This body stays on each 150 kg tool of a robot tool changer and bolts to an ISO 9409-1-125-6-M10 tool plate. Depths count from its mating face: it holds a steel locking race (115.96 mm across, 14.5 mm thick, six M8 threads and three dowel holes of 8, 8.5 and 10 mm on a 103 mm circle), which is pulled toward the robot with up to 14.4 kN, and two bushings (17.05 mm seats, 14 mm long, 21 × 3 mm flanges, one bore oblong) 141.4 mm apart, each pushed sideways with up to 6.3 kN by a pin reaching 29.7 mm deep; the lock's nose reaches 26.5 mm deep, its balls spread to 86.2 mm at 12 mm, and eight rubber seals, 4.3 mm proud and up to 18.6 mm across, arrive on a 160 mm circle to pass 7 bar air to G3/8 side ports. A steel target for a presence sensor, 7.94 mm across and 6 mm long, is glued in flush 66.6 mm from the axis, and add-on modules screw to two flats 150 mm apart. It works in coolant mist within 46 mm of height, and 1,200 are needed a year.

The pull on the race and the mass carried by the robot call for 7075, turned from bar, milled and hard anodised.

The height of 36.5 mm stacks up from the inside. The race seat is 14.65 mm deep, so the race lies 0.15 mm low and the bodies meet. Below it the bore is 90 mm for the balls, then 80 mm down to 27 mm for the nose. An 80 mm pilot recess 8 mm deep closes the stack.

The race is pulled upward, so six M8 screws hold it from behind, with heads sunk in counterbores 12 mm deep. The M10 threads for the tool are 16 mm deep, and their drill points stop 1.3 mm below the level of the race seat's floor.

Each air passage is 9 mm and opens in a 90° cone 20 mm wide, which centres and squeezes the seal. The bushing holes run right through at 13.5 mm, so the pins have room.

The model, in CadQuery:

```python
"""Tool body."""

from math import cos, hypot, radians, sin, tan
import cadquery as cq

BODY_D = 185
ACROSS_FLATS = 150
TOOL_H = 36.5
FACE_CHAMFER = 1
SINK = 0.15  # race and bushings lie below the tool half's face, so that the bodies meet
EDGE = 0.5  # lead-ins and broken edges
MOUTH = 0.3  # chamfer at small holes
DEBURR = 0.25  # break of the edges where the G3/8 ports' spot faces cut the rim
DRILL_POINT = 140
REAM_STOCK, CHIP_ROOM = 0.2, 1  # a reamed hole is drilled so much smaller and deeper
RIM_GROOVE_R, RIM_GROOVE_DEPTH, RIM_GROOVE_PITCH = 1, 0.6, 4.4
TEACH_ANGLES = (150, 210)  # notches by which the halves are lined up when the robot is taught
TEACH_D, TEACH_R = 3, 91.5
TEACH_L = 5
M3 = (3, 0.5, 2.5)
M4 = (4, 0.7, 3.3)
M10 = (10, 1.5, 8.5)
G3_8 = (16.662, 1.337, 15.25)  # ISO 228
PIPE_TAP_LEAD = 3  # pitches at the tap's tip that leave no full thread
CLEAR_M8 = 9
MOUNT_R, MOUNT_ANGLE, MOUNT_COUNT = 62.5, 30, 6
MOUNT_THREAD_L, MOUNT_DRILL_L = 16, 19  # in the tool half
PILOT_D = 80
PILOT_RECESS_L = 8
DOWEL_D, DOWEL_L, DOWEL_ANGLE = 10, 12, 180
PASSAGE_R, PASSAGE_PITCH, PASSAGE_D = 80, 18.5, 9
FIVE_ANGLES = [180 + k * PASSAGE_PITCH for k in range(-2, 3)]
PASSAGE_ANGLES = [*FIVE_ANGLES, *(k * PASSAGE_PITCH for k in (-2.5, -1.5, 1.5))]
THREE_ANGLES = [-45, -30, 30]  # ports of the other three passages
PORT_ANGLES = [*FIVE_ANGLES, *THREE_ANGLES]
SPOT_D, SPOT_L, SPOT_CORNER = 23, 2, 1
PORT_THREAD_L = 12
PORT_DRILL_L = 18
SEAT_D = 20  # 90 degree cones in the tool half
MODULE_INNER_X, MODULE_OUTER_X = 24.7, 42.2
MODULE_INNER_ROWS = (4.3, 22.1)
MODULE_DOWEL_D, MODULE_DOWEL_ROW = 4, 13.2
TOOL_OUTER_ROWS = (8.7, 25.5)
MODULE_THREAD_L, MODULE_DRILL_L = 6, 7.3
PIN_R, PIN_ANGLE = 70.7, 54.5
PIN_SHOULDER_D, PIN_SHOULDER_L, PIN_SHOULDER_PLAY = 21, 3, 0.25
BUSH_SEAT_D = 17
BUSH_L = 14
BUSH_DRAIN_D = 13.5
TICK_DEPTH = 0.2  # line by which the oblong bushing is turned into place
RACE_D = 116
RACE_T = 14.5
RACE_HOLE_R, RACE_SCREW_ANGLE, RACE_SCREW_COUNT = 51.5, 50, 6
RACE_DOWEL_HOLES = [(87.5, 8), (200, 10), (270, 8.5)]  # angle, diameter
RACE_CBORE_D = 15
RACE_CBORE_L = 12
TARGET_R, TARGET_D = 66.6, 8
TARGET_L = 6
BALL_ROOM_D, BALL_ROOM_L, BALL_ROOM_CORNER = 90, 21, 5
NOSE_ROOM_D, NOSE_ROOM_CORNER = 80, 1
NOSE_ROOM_L = 27
THROUGH_D = 63
LEDGE_HOLE_R, LEDGE_HOLE_COUNT = 35.7, 3  # M3
RELIEF_HALF_ANGLE, RELIEF_L = 20, 15.3
RELIEF_R, RELIEF_CORNER = 62, 9
BODY_R, FLAT_Y = BODY_D / 2, ACROSS_FLATS / 2
PORT_TAP_L = round(PORT_THREAD_L + PIPE_TAP_LEAD * G3_8[1])


def polar(r, angle):
    return r * cos(radians(angle)), r * sin(radians(angle))


def ring_of(r, count, start=0):
    return [polar(r, start + k * 360 / count) for k in range(count)]


def module_holes(outer_rows):
    """(x, distance from the mating face) of the M4 holes in one flat."""
    return [(s * x, row) for s in (-1, 1) for x, rows in ((MODULE_INNER_X, MODULE_INNER_ROWS), (MODULE_OUTER_X, outer_rows)) for row in rows]


def on_flats(holes):
    """Planes at those holes on both flats."""
    return [cq.Plane((x, s * FLAT_Y, -row), (1, 0, 0), (0, s, 0)) for s in (-1, 1) for x, row in holes]


def facing_out(r, angle, z):
    """A plane that looks outward at that angle; its x runs anticlockwise and its y up."""
    return cq.Plane((*polar(r, angle), z), (*polar(1, angle + 90), 0), (*polar(1, angle), 0))


def from_below(points, z=0):
    return [cq.Plane((x, y, z), (1, 0, 0), (0, 0, -1)) for x, y in points]


def from_above(points, z=0):
    return [cq.Plane((x, y, z), (1, 0, 0), (0, 0, 1)) for x, y in points]


def hole(*steps, mouth=MOUTH, point=False):
    """A stepped hole down from z = 0: (diameter, depth) steps, a chamfered mouth and perhaps the drill's point."""
    r = steps[0][0] / 2
    corners, top = [(0, 0), (r + mouth, 0)] if mouth else [(0, 0)], -mouth
    for d, depth in steps:
        corners += [(d / 2, top), (d / 2, -depth)]
        top = -depth
    corners.append((0, top - point * steps[-1][0] / 2 / tan(radians(DRILL_POINT / 2))))
    return cq.Workplane("XZ").polyline(corners).close().revolve(360, (0, 0, 0), (0, 1, 0)).val()


def tapped(thread, length, drilled, mouth=MOUTH):
    return hole((thread[0], length), (thread[2], drilled), mouth=mouth, point=True)


def dowel_hole(d, length):
    return hole((d, length), (d - REAM_STOCK, length + CHIP_ROOM), point=True)


def cut(body, cutter, planes):
    return body.cut(cq.Workplane().newObject([cutter.moved(plane.location) for plane in planes]))


def on_rim(edge):
    """Whether the edge lies in the round of the rim."""
    return all(abs(hypot(p.x, p.y) - BODY_R) < 0.01 for p in edge.positions((0, 0.5, 1)))


PASSAGES = [polar(PASSAGE_R, a) for a in PASSAGE_ANGLES]
PINS = ring_of(PIN_R, 2, PIN_ANGLE)
MOUNTS = ring_of(MOUNT_R, MOUNT_COUNT, MOUNT_ANGLE)
RACE_SCREWS = ring_of(RACE_HOLE_R, RACE_SCREW_COUNT, RACE_SCREW_ANGLE)

# The turned ring
body = (
    cq.Workplane("XZ")
    .moveTo(RACE_D / 2 + EDGE, 0)
    .lineTo(RACE_D / 2, -EDGE)
    .lineTo(RACE_D / 2, -RACE_T - SINK)
    .lineTo(BALL_ROOM_D / 2, -RACE_T - SINK)
    .lineTo(BALL_ROOM_D / 2, BALL_ROOM_CORNER - BALL_ROOM_L)
    .tangentArcPoint((-BALL_ROOM_CORNER, -BALL_ROOM_CORNER))
    .lineTo(NOSE_ROOM_D / 2, NOSE_ROOM_CORNER - NOSE_ROOM_L)
    .tangentArcPoint((-NOSE_ROOM_CORNER, -NOSE_ROOM_CORNER))
    .lineTo(THROUGH_D / 2 + MOUTH, -NOSE_ROOM_L)
    .lineTo(THROUGH_D / 2, -NOSE_ROOM_L - MOUTH)
    .lineTo(THROUGH_D / 2, PILOT_RECESS_L + MOUTH - TOOL_H)
    .lineTo(THROUGH_D / 2 + MOUTH, PILOT_RECESS_L - TOOL_H)
    .lineTo(PILOT_D / 2, PILOT_RECESS_L - TOOL_H)
    .lineTo(PILOT_D / 2, EDGE - TOOL_H)
    .lineTo(PILOT_D / 2 + EDGE, -TOOL_H)
    .lineTo(BODY_R - EDGE, -TOOL_H)
    .lineTo(BODY_R, EDGE - TOOL_H)
    .lineTo(BODY_R, -FACE_CHAMFER)
    .lineTo(BODY_R - FACE_CHAMFER, 0)
    .close()
    .revolve(360, (0, 0, 0), (0, 1, 0))
)

# Module flats, chamfered like the rim
flat = (
    cq.Workplane("YZ")
    .polyline([
        (FLAT_Y - FACE_CHAMFER, 0), (FLAT_Y, -FACE_CHAMFER), (FLAT_Y, EDGE - TOOL_H), (FLAT_Y - EDGE, -TOOL_H),
        (BODY_D, -TOOL_H), (BODY_D, 0),
    ])
    .close()
    .extrude(BODY_D, both=True)
)
body = body.cut(flat).cut(flat.mirror("XZ"))

# G3/8 ports under spot faces, whose edges are broken
spot = cq.Workplane().circle(SPOT_D / 2).extrude(2 * SPOT_L).faces("<Z").edges().fillet(SPOT_CORNER).val()
ports = [facing_out(BODY_R - SPOT_L, a, -TOOL_H / 2) for a in PORT_ANGLES]
body = cut(body, spot, ports)
body = body.edges().filter(lambda e: e.geomType() == "BSPLINE" and on_rim(e)).chamfer(DEBURR)
body = cut(body, tapped(G3_8, PORT_TAP_L, PORT_DRILL_L), ports)

# Teaching notches
for a in TEACH_ANGLES:
    notch = cq.Workplane("XY", origin=(*polar(TEACH_R + TEACH_D / 2, a), 0)).slot2D(2 * TEACH_D, TEACH_D, a).extrude(-TEACH_L)
    body = body.cut(notch)

# Dowel holes of the add-on modules
body = cut(body, dowel_hole(MODULE_DOWEL_D, MODULE_THREAD_L), on_flats([(s * MODULE_INNER_X, MODULE_DOWEL_ROW) for s in (-1, 1)]))

# Air passages under their conical seats
body = cut(body, hole((PASSAGE_D, TOOL_H / 2), mouth=(SEAT_D - PASSAGE_D) / 2, point=True), from_above(PASSAGES))

# Seats of the bushings and of the target
bush_seat = hole(
    (PIN_SHOULDER_D + PIN_SHOULDER_PLAY, PIN_SHOULDER_L + SINK), (BUSH_SEAT_D, BUSH_L + CHIP_ROOM), (BUSH_DRAIN_D, TOOL_H), mouth=EDGE
)
body = cut(body, bush_seat, from_above(PINS))
body = cut(body, hole((BUSH_SEAT_D, 1)), from_above(PINS, -PIN_SHOULDER_L - SINK))
body = cut(body, hole((TARGET_D, TARGET_L), mouth=EDGE), from_above([(TARGET_R, 0)]))

# A 90 degree engraved line
tick = (
    cq.Workplane("YZ", origin=(PIN_R, 0, 0))
    .polyline([(-TICK_DEPTH, 0), (0, -TICK_DEPTH), (TICK_DEPTH, 0)])
    .close()
    .extrude(BODY_R - PIN_R)
    .rotate((0, 0, 0), (0, 0, 1), PIN_ANGLE)
)
body = body.cut(tick)

# Race screws from behind, and the ways to the race's dowel holes
body = cut(body, hole((RACE_CBORE_D, RACE_CBORE_L), (CLEAR_M8, TOOL_H - RACE_T)), from_below(RACE_SCREWS, -TOOL_H))
for angle, d in RACE_DOWEL_HOLES:
    body = cut(body, hole((d, TOOL_H - RACE_T)), from_below([polar(RACE_HOLE_R, angle)], -TOOL_H))

# Tool face
body = cut(body, tapped(M10, MOUNT_THREAD_L, MOUNT_DRILL_L), from_below(MOUNTS, -TOOL_H))
body = cut(body, dowel_hole(DOWEL_D, DOWEL_L), from_below([polar(MOUNT_R, DOWEL_ANGLE)], -TOOL_H))
body = cut(body, hole((M3[0], TOOL_H - NOSE_ROOM_L), mouth=0), from_above(ring_of(LEDGE_HOLE_R, LEDGE_HOLE_COUNT, MOUNT_ANGLE), -NOSE_ROOM_L))

# Relief, with its upright edges chamfered, and the rim grooves
relief = (
    cq.Workplane("XY", origin=(0, 0, -TOOL_H))
    .moveTo(*polar(RELIEF_R, -RELIEF_HALF_ANGLE))
    .lineTo(*polar(BODY_D, -RELIEF_HALF_ANGLE))
    .lineTo(*polar(BODY_D, RELIEF_HALF_ANGLE))
    .lineTo(*polar(RELIEF_R, RELIEF_HALF_ANGLE))
    .threePointArc((RELIEF_R, 0), polar(RELIEF_R, -RELIEF_HALF_ANGLE))
    .close()
    .extrude(RELIEF_L)
    .edges("|Z")
    .edges("<X")
    .fillet(RELIEF_CORNER)
)
body = body.cut(relief)
body = (
    body.edges("|Z")
    .filter(lambda e: on_rim(e) and e.Length() > RELIEF_L / 2 and e.Center().z < RELIEF_L - TOOL_H)
    .chamfer(EDGE)
)
rim_grooves = (
    cq.Workplane("XZ")
    .pushPoints([(BODY_R + RIM_GROOVE_R - RIM_GROOVE_DEPTH, -TOOL_H / 2 + k * RIM_GROOVE_PITCH) for k in (-1, 0, 1)])
    .circle(RIM_GROOVE_R)
    .revolve(360, (0, 0, 0), (0, 1, 0))
)
body = body.cut(rim_grooves)

# Module fixings
body = cut(body, tapped(M4, MODULE_THREAD_L, MODULE_DRILL_L), on_flats(module_holes(TOOL_OUTER_ROWS)))

result = body
```
